Each blade of a mower's cutting disc must swing freely on its fixing, yet never come loose. The disc turns at 2,300 rpm, both ways.

Heights are measured down from the end face of a threaded brass insert in the disc.
1. Insert: M4, 5.6 mm outside. Its thread starts 1 mm inside and runs to 9 mm.
2. Blade: hardened steel, 0.61 mm thick, with a 5.8 mm hole. It weighs 2.6 g and its centre of mass runs on a 103 mm radius.
3. A plate lies 6.7 mm below. The fixing is reached, and taken out, through a 12 mm hole in it.
4. The groundsman changes blades with one hand tool.
5. Wet grass and grit.

The need is 100,000 a year.

At 2,300 rpm a blade pulls outward with 0.0026 x 241² x 0.103 = 16 N. The pull is small; the risks are a clamped blade and a loose screw.

A shoulder solves the first. It is 5.5 mm across and 1.2 mm high, and seats on the brass insert. The 0.61 mm blade keeps about 0.6 mm of play under the head, however tight the screw is. The shoulder also lets the screw be tightened firmly against metal, and thread lock keeps it tight. It does so only once: a screw that has been taken out can work loose and let its blade fly. Every new blade must therefore come with a new screw that has a dry locking patch on its thread, so that the groundsman still needs only the key.

The M4 thread engages over 6.5 mm. A plain neck of 3.55 mm between shoulder and thread gives the rolling dies room to run out.

The head is 9 mm across, so it holds the blade and still passes the 12 mm hole. It ends 3.6 mm below the insert, clear of the plate. A 3 mm hexagon socket takes the key.

At 100,000 a year, heading and thread rolling waste almost no steel. Hardening to class 8.8 protects shoulder and socket, and zinc slows rust.

The model, in build123d:

```python
"""Blade screw."""

import math
from build123d import *

DRAFT = 1
BLADE_SHOULDER = (5.5, 1.2)
BLADE_SOCKET = (3, 1.8)
CUT = Mode.SUBTRACT


def around(radius, count, start=0):
    return [(radius * math.cos(a), radius * math.sin(a)) for a in (math.radians(start + 360 * k / count) for k in range(count))]


def outline(points, radius=0, grow=0):
    """An anticlockwise polygon with round corners, grown all round."""
    ring = [Vector(p) for p in points]
    if sum(a.cross(b).Z for a, b in zip(ring, ring[1:] + ring[:1])) < 0:
        ring.reverse()
    corners = []
    for a, p, b in zip(ring[-1:] + ring[:-1], ring, ring[1:] + ring[:1]):
        u, v = (p - a).normalized(), (b - p).normalized()
        turn, out = math.atan2(u.cross(v).Z, u.dot(v)), Vector(u.Y + v.Y, -u.X - v.X).normalized()
        tip, r = p + out * (grow / math.cos(turn / 2)), radius and radius + grow * math.copysign(1, turn)
        reach = r * abs(math.tan(turn / 2))
        corners.append((tip - u * reach, tip - out * math.copysign(r / math.cos(turn / 2) - r, turn), tip + v * reach))
    edges = []
    for corner, following in zip(corners, corners[1:] + corners[:1]):
        edges += [Edge.make_three_point_arc(*corner)] if radius else []
        edges.append(Edge.make_line(corner[2], following[0]))
    return Face(Wire(edges))


def drafted(face, z0, z1, draft):
    """The face extruded from z0 to z1, narrowing on the way."""
    solid = extrude(face, abs(z1 - z0), dir=(0, 0, 1), taper=draft, mode=Mode.PRIVATE).solid()
    return Pos(0, 0, z0) * (solid if (z1 > z0) == (solid.center().Z > 0) else solid.mirror(Plane.XY))


def prism(points, z0, z1, radius=0, grow=0, draft=DRAFT, edge=0, mode=Mode.ADD):
    """A drafted extrusion of an outline; edge rounds its far end."""
    solid = drafted(outline(points, radius, grow), z0, z1, draft)
    add(solid.fillet(edge, solid.edges().group_by(Axis.Z)[-1 if z1 > z0 else 0]) if edge else solid, mode=mode)


def turned(*profile, fillets=(), mode=Mode.ADD):
    """A revolve of (r, z) points about Z; fillets: (point's number, radius)."""
    with BuildSketch(Plane.YZ) as section:
        Polygon(*profile, align=None)
        for k, radius in fillets:
            fillet(section.vertices().sort_by_distance((*profile[k], 0))[0], radius)
    add(revolve(section.sketch, Axis.Z, mode=Mode.PRIVATE), mode=mode)


M4_BLANK, BLADE_THREAD = 3.55, (0.7, 7.5)


def blade_screw_profile(thread):
    """Head down; z = 0 where the shoulder bears on the insert."""
    (d, high), (start, tip) = BLADE_SHOULDER, BLADE_THREAD
    return [(0, -high - 2.4), (3.9, -high - 2.4), (4.5, -high - 1.6), (4.5, -high), (d / 2, -high), (d / 2, 0), (M4_BLANK / 2, 0), (M4_BLANK / 2, start), (thread / 2, start), (thread / 2, tip), (0, tip)]


with BuildPart() as screw:
    profile, (key, depth) = blade_screw_profile(4), BLADE_SOCKET
    turned(*profile)
    prism(around(key / math.sqrt(3), 6), profile[0][1], profile[0][1] + depth, draft=0, mode=CUT)

result = screw.part
```
